On each side of a tracked robot, five roller axles stick out from the side plate. This part joins their outer ends and carries the lifting handle and two tether fittings. Datum: mid-length of the robot, glass level.

- Axle ends: M8 threads at y 0, ±100 and ±200, z 57.85, and a stud with the same thread at y 0, z 137. All end in one plane, 5 mm outside the belt.
- Handle: M6 at y ±60, z 110.
- Tether fittings: 14 mm sleeves through the part at y ±135, z 66.
- A second 6 mm plate stands 8 mm outside this one, on spacers. It is screwed through this part to the axles at y 0 and ±100, and shares the tethers' pull.
- The track's ends, round the pulleys, begin at y ±244. Leave them free, and keep at least 30 mm above the glass.

A tether pulls with 2.3 kN in any direction; the handle lifts 400 N. Outdoors and wet. Make 100 a year.

Everything this part joins lies in one plane, so a flat plate is enough: 6 mm 6061, laser-cut and powder coated.

The five axles stand in a line and can't by themselves keep the plate from tipping about it. The stud, 79 mm higher, gives the sixth point. So the outline is a long foot that rises to a peak in the middle. The slopes between them leave out metal that would carry nothing.

The foot is 444 mm long, which keeps it 22 mm clear of the track's ends, and its lower edge is 36 mm above the glass. The handle's holes sit in the rise, with more than 10 mm of plate above them.

If one tether loads this plate alone, the sleeve presses with 2,300 / (14 × 6) = 27 MPa on its hole. Holes are 9 mm for M8, 6.6 mm for M6 and 14.5 mm for the sleeves.

The part in CadQuery (millimetres):

```python
"""Carrier, drawn lying flat: x is the brief's y, and y is its z, the height above the glass."""

import cadquery as cq

SIDES = (-1, 1)
CLEAR = {3: 3.4, 4: 4.5, 5: 5.5, 6: 6.6, 8: 9, 10: 11}  # ISO 273 clearance holes
AXLE_Z = 96
TOOTH_H = 2.5
PULLEY_D = 157.3
ROLLER_D = 76
ROLLER_YS = [100 * k for k in range(-2, 3)]
ROLLER_Z = AXLE_Z - PULLEY_D / 2 + TOOTH_H + ROLLER_D / 2
CARRIER_T = 6
STUD_Z = 137
EYE_Y = 135
EYE_Z = 66
EYE_NUT_D = 14
HANDLE_SPAN, HANDLE_Z = 120, 110


def both_ways(corners):
    """The corners, followed by their mirror image in x."""
    return [*corners, *((-x, *rest) for x, *rest in reversed(corners))]


corners = both_ways([(222, 36, 12), (222, 68, 12), (175, 104, 20), (80, 124, 20), (32, 126, 10), (16, STUD_Z + 19, 12)])

carrier = cq.Workplane("XY").polyline([(x, y) for x, y, r in corners]).close().extrude(CARRIER_T)
for x, y, r in corners:
    carrier = carrier.edges(cq.selectors.NearestToPointSelector((x, y, CARRIER_T / 2))).fillet(r)

carrier = (
    carrier
    .pushPoints([*((y, ROLLER_Z) for y in ROLLER_YS), (0, STUD_Z)])
    .circle(CLEAR[8] / 2)
    .cutBlind(CARRIER_T)
    .pushPoints([(s * HANDLE_SPAN / 2, HANDLE_Z) for s in SIDES])
    .circle(CLEAR[6] / 2)
    .cutBlind(CARRIER_T)
    .pushPoints([(s * EYE_Y, EYE_Z) for s in SIDES])
    .circle((EYE_NUT_D + 0.5) / 2)
    .cutBlind(CARRIER_T)
)

result = carrier
```
